Datum: the robot's tool flange, its face at Z 0 and its axis at X = Y = 0. The head hangs toward −Z, with its spindle on the +X side.

- Job: carries a 70 kg drilling head on the flange and sets its position.
- Flange: six M10 threads on a 125 circle, first on +X; a 10 mm dowel at (0, −62.5). An 80 mm centring ring stands 6 mm out of it.
- Frame below, top edges at Z −20: two upright plates, 20 thick, centred on Y ±138, with M8 threads at X −115 and 30. A cross plate from X 75 to 95 has M8 threads at Y ±105 and 8 mm dowels at Y ±80.
- A sheet cover in front: its side wall begins at X 114, its roof and back wall at X 96. Its top lies at Z −28.
- Drilling thrust 730 N, peak 2,200; quick swings of the arm.
- 200 a year.

Flat, parallel faces matter most, since any tilt here shows at the drill far below. Ground 6061 tooling plate arrives with both faces true, so milling only has to cut the outline and the holes.

The plate is 20 mm thick, as the heights require. It measures 302 × 304 mm: wide enough to cover the frame's plates, and 2 mm short of the side wall of the cover in front, whose roof passes 8 mm beneath the plate.

An 80 mm seat, 6 mm deep, takes the centring ring. Together with the 10 mm dowel hole it fixes place and angle, so the six 11 mm screw holes can be loose. These screws go in from below, before the frame is fitted.

Six 9 mm holes hold the frame from above. The two 8 mm dowel holes are reamed together with the cross plate, which keeps the spindle's position when the head is taken apart.

The part in build123d (millimetres):

```python
"""Head plate. Z 0 is the wrist's centre, 240 above the flange's face. The flange's own sizes run downward, with Y reversed."""

import math
from dataclasses import dataclass
from build123d import *

PITCH = {3: 0.5, 4: 0.7, 5: 0.8, 6: 1, 8: 1.25, 10: 1.5, 12: 1.75, 16: 2, 20: 2.5}  # ISO 261 coarse
CLEAR = {3: 3.4, 4: 4.5, 5: 5.5, 6: 6.6, 8: 9, 10: 11, 12: 13.5, 16: 17.5, 20: 22}  # ISO 273 medium
SLIP = 0.02  # off a spigot that slides into its pilot bore (h7)
LEAD_IN = 0.5  # chamfer on turned edges
RAMP, RAMP_SLOPE = 3, 1 / 3  # length and slope of the lead-in where an O-ring enters a bore; a lip seal's is longer


def way(name):
    """The unit vector of "+X", "-Y" and so on."""
    return Vector(*[(-1 if name[0] == "-" else 1) * (k == name[-1]) for k in "XYZ"])


def spot(axis, level, u=0, v=0):
    """The point at a level along an axis; u and v are the other two coordinates, in the order x, y, z."""
    return Vector({"X": (level, u, v), "Y": (u, level, v), "Z": (u, v, level)}[axis[-1]])


def facing(out, level, at=(0, 0), x=None):
    """The place whose z points along out."""
    return Plane(spot(out, level, *at), x_dir=way(x or ("+Y" if out[-1] == "X" else "+X")), z_dir=way(out)).location


def polar(r, angle, centre=(0, 0)):
    return centre[0] + r * math.cos(math.radians(angle)), centre[1] + r * math.sin(math.radians(angle))


def ring(count, circle, start=0, centre=(0, 0)):
    return tuple(polar(circle / 2, start + 360 * k / count, centre) for k in range(count))


def grid(us, vs):
    return tuple((u, v) for u in us for v in vs)


def both(size):
    return -size, size


@dataclass(frozen=True)
class Holes:
    """A pattern of like holes in the face that looks along out. A tapped hole's depth is that of its thread."""

    out: str
    level: float
    spots: tuple
    d: float
    depth: float
    kind: str = "drilled"
    through: bool = True
    seat: tuple = (0, 0)  # counterbore: diameter, depth
    fine: float = 0

    @property
    def pitch(self):
        return self.fine or PITCH[self.d]

    @property
    def core(self):
        return round(self.d - self.pitch + 0.001, 1)

    def places(self, lift=0):
        return [facing(self.out, self.level, at) * Pos(0, 0, lift) for at in self.spots]


def clear(out, level, spots, size, depth, seat=(0, 0)):
    return Holes(out, level, spots, CLEAR[size], depth, seat=seat)


def tapped(out, level, spots, size, depth, through=False, fine=0):
    return Holes(out, level, spots, size, depth, "tapped", through, fine=fine)


def reamed(out, level, spots, d, depth, through=True):
    return Holes(out, level, spots, d, depth, "reamed", through)


@dataclass(frozen=True)
class Turned:
    """A round piece along z: from start, each step is (diameter, z at its end) or (diameter, z, chamfer at that end)."""

    start: float
    outside: tuple
    inside: tuple = ()
    ramp: tuple = (0, 0, 0)  # the edge that a seal passes: diameter, z, length of its lead-in

    @property
    def end(self):
        return self.outside[-1][1]

    @property
    def bores(self):
        return [step[0] for step in self.inside]

    def edge(self, d, z, size=LEAD_IN):
        """The depth and length of an edge's chamfer."""
        return (RAMP_SLOPE * self.ramp[2], self.ramp[2]) if (round(d), z) == self.ramp[:2] else (size, size)

    def profile(self, inner=False):
        """The corners (r, z) of the outside or the bore, with the lead-in chamfers."""
        steps, side = (self.inside, -1) if inner else (self.outside, 1)
        points, z = [], self.start
        for k, (d, to, *edge) in enumerate(steps):
            r, near, far = d / 2, self.edge(d, z), self.edge(d, to, *edge)
            first = d and (k == 0 or side * (d - steps[k - 1][0]) > 0)
            last = d and (k == len(steps) - 1 or side * (d - steps[k + 1][0]) > 0)
            points += [(r - side * near[0], z), (r, z + near[1])] if first else [(r, z)]
            points += [(r, to - far[1]), (r - side * far[0], to)] if last else [(r, to)]
            z = to
        return points or [(0, self.start), (0, self.end)]


FLANGE_REACH = 240
J6_FACE = -222
TOOL_FLANGE = Turned(-4, ((50 - SLIP, 0), (142, 6), (160, FLANGE_REACH + J6_FACE)), ((30, 10), (80, FLANGE_REACH + J6_FACE)))  # ISO 9409-1-125-6-M10
FLANGE_THREADS = tapped("+Z", TOOL_FLANGE.end, ring(6, 125), 10, TOOL_FLANGE.end, True)
FLANGE_DOWEL = reamed("+Z", TOOL_FLANGE.end, (polar(62.5, 90),), 10, 10, False)
PLATE = 20
HEAD_TOP_X = (-190, 112)
HEAD_HALF = 148
HEAD_UNDER = -FLANGE_REACH - PLATE
SPINE_X = (75, 75 + PLATE)
RIB_Y = HEAD_HALF - PLATE / 2
HEAD_PLATE_HALF = 152
HEAD_PLATE_CORNER = 10
CENTRING_RING = Turned(-6, ((TOOL_FLANGE.bores[-1] - SLIP, 7.9),), ((64, 7.9),))
HEAD_FRAME_SPOTS = grid((-115, 30), both(RIB_Y)) + grid((sum(SPINE_X) / 2,), both(105))
HEAD_TOP_BOLTS = clear("+Z", -FLANGE_REACH, HEAD_FRAME_SPOTS, 8, PLATE)
SPINE_DOWELS = reamed("+Z", HEAD_UNDER, grid((sum(SPINE_X) / 2,), both(80)), 8, 11, False)
HEAD_TOP_DOWELS = reamed("+Z", -FLANGE_REACH, SPINE_DOWELS.spots, 8, PLATE)
HEAD_FLANGE_BOLTS = clear("-Z", HEAD_UNDER, FLANGE_THREADS.spots, 10, PLATE)  # ISO 9409-1-125-6-M10
HEAD_DOWEL = reamed("-Z", HEAD_UNDER, tuple((x, -y) for x, y in FLANGE_DOWEL.spots), FLANGE_DOWEL.d, PLATE)


def outline(corners):
    """A sketch through (u, v) or (u, v, radius) corners."""
    with BuildSketch(mode=Mode.PRIVATE) as sketch:
        turning = sum(a[0] * b[1] - a[1] * b[0] for a, b in zip(corners, [*corners[1:], corners[0]]))
        Polygon(*[c[:2] for c in (corners if turning > 0 else corners[::-1])], align=None)
        for u, v, radius in [c for c in corners if len(c) > 2]:
            fillet(sketch.vertices().sort_by_distance((u, v, 0))[0], radius)
    return sketch.sketch


def oblong(us, vs, radius=0):
    corners = [(us[0], vs[0]), (us[1], vs[0]), (us[1], vs[1]), (us[0], vs[1])]
    return outline([(*c, radius) for c in corners] if radius else corners)


def prism(sketch, axis, span, mode=Mode.ADD):
    """Extrudes a sketch between two levels of an axis."""
    plane = {"X": Plane.YZ.offset(span[0]), "Y": Plane.XZ.offset(-span[0]), "Z": Plane.XY.offset(span[0])}[axis]
    return extrude(plane * sketch, span[1] - span[0], dir=way(axis), mode=mode)


def spin(corners, axis="Z", at=(0, 0), mode=Mode.ADD):
    """Revolves (r, level) corners about an axis."""
    return revolve(facing(axis, 0, at) * (Plane.XZ * outline(corners)), Axis(spot(axis, 0, *at), way(axis)), mode=mode)


def drill(*patterns):
    """Cuts hole patterns. Under a blind thread the tap drill runs on for three pitches."""
    for holes in patterns:
        steps = [holes.seat] * bool(holes.seat[0]) + [(holes.d, holes.depth)]
        if holes.kind == "tapped" and not holes.through:
            steps.append((holes.core, holes.depth + 3 * holes.pitch))
        if holes.kind == "reamed" and not holes.through:
            steps[-1] = (holes.d, holes.depth + 0.8)
        corners, z = [(0, 0)], 0
        for d, depth in steps:
            corners, z = corners + [(d / 2, z), (d / 2, -depth)], -depth
        tool = spin(corners + [(0, z)], mode=Mode.PRIVATE)
        add([place * tool for place in holes.places()], mode=Mode.SUBTRACT)


def pilot(d, depth, out, level, at=(0, 0), sealed=False):
    """A seat for a spigot or bearing, with its lead-in; a sealed one takes an O-ring over a ramp."""
    wide, long = (RAMP * RAMP_SLOPE, RAMP) if sealed else (LEAD_IN, LEAD_IN)
    tool = spin([(0, 0), (d / 2 + wide, 0), (d / 2, -long), (d / 2, -depth), (0, -depth)], mode=Mode.PRIVATE)
    add(facing(out, level, at) * tool, mode=Mode.SUBTRACT)


with BuildPart() as plate:
    prism(oblong(HEAD_TOP_X, both(HEAD_PLATE_HALF), HEAD_PLATE_CORNER), "Z", (HEAD_UNDER, -FLANGE_REACH))
    pilot(TOOL_FLANGE.bores[-1], -CENTRING_RING.start, "+Z", -FLANGE_REACH)
    drill(HEAD_FLANGE_BOLTS, HEAD_DOWEL, HEAD_TOP_BOLTS, HEAD_TOP_DOWELS)

result = plate.part
```
